A small motor throws table tennis balls with a rubber-tyred wheel, and this part joins the two. Measured from the motor's mounting face, its plain 2.3 mm steel spindle reaches 12 out, and a fixed wall fills the first 2.5. The wheel is 15 wide, from 5.5 to 20.5. Its bore is 6.06, with a flat 2.53 from the axis in the outer half. It turns at up to 18,000 rpm; the motor's peak torque is 0.011 N m, and every ball kicks the wheel back against its rotation. The owner must be able to change the wheel with a screwdriver. 5,000 are wanted each year.

At 18,000 rpm the wheel must run true, so seat, bore and thread are turned in one chucking. Free-cutting brass C360 makes that quick, and only the flat is milled afterwards.

The spindle is plain, so the shaft is pressed on it: a 2.28 bore, 6.3 long. Even if tolerances leave only 0.004 of the 0.02 interference, the grip is about 85 MPa and holds roughly 0.7 N m, far above the motor's peak.

A 9 mm collar, 2.5 thick, gives the wheel a square face and stays 0.5 off the wall. The 6 mm seat has its flat over the last 8 mm, where the wheel's bore has one. At 14.8 it is 0.2 shorter than the wheel, so a screw and washer clamp the wheel and not the shaft's end. The end is tapped M3, right-hand, which the balls' kicks tighten.

CAD program (CadQuery, mm):

```python
"""Throw shaft. Pressed on the motor's spindle; the free end is tapped M3, right-hand, which each ball's kick tightens. Origin on the collar's face, the wheel lies toward +z."""

import cadquery as cq

SPINDLE_D = 2.3
WHEEL_W = 15
SHAFT_D, SHAFT_FLAT, SHAFT_COLLAR, SHAFT_TAP = 6, 2.5, (9, 2.5), 6.5
SHAFT_FLAT_L, SHAFT_EDGE, SHAFT_DRILLED = 8, 0.4, 11

SHAFT_L, SHAFT_BORE = WHEEL_W - 0.2, SPINDLE_D - 0.02

(collar_d, collar_l), r = SHAFT_COLLAR, SHAFT_D / 2
bore = SHAFT_BORE / 2

shaft = (
    cq.Workplane("XZ")
    .polyline([
        (bore, -collar_l),
        (collar_d / 2, -collar_l),
        (collar_d / 2, 0),
        (r, 0),
        (r, SHAFT_L - SHAFT_EDGE),
        (r - SHAFT_EDGE, SHAFT_L),
        (1.5, SHAFT_L),
        (1.5, SHAFT_L - SHAFT_TAP),
        (1.25, SHAFT_L - SHAFT_TAP),
        (1.25, SHAFT_L - SHAFT_DRILLED),
        (bore, SHAFT_L - SHAFT_DRILLED),
    ])
    .close()
    .revolve(360, (0, 0, 0), (0, 1, 0))
)

flat = (
    cq.Workplane("XY", origin=(SHAFT_FLAT, 0, SHAFT_L - SHAFT_FLAT_L))
    .box(SHAFT_D - SHAFT_FLAT, 2 * SHAFT_D, SHAFT_FLAT_L, centered=(False, True, False))
)

result = shaft.cut(flat)
```
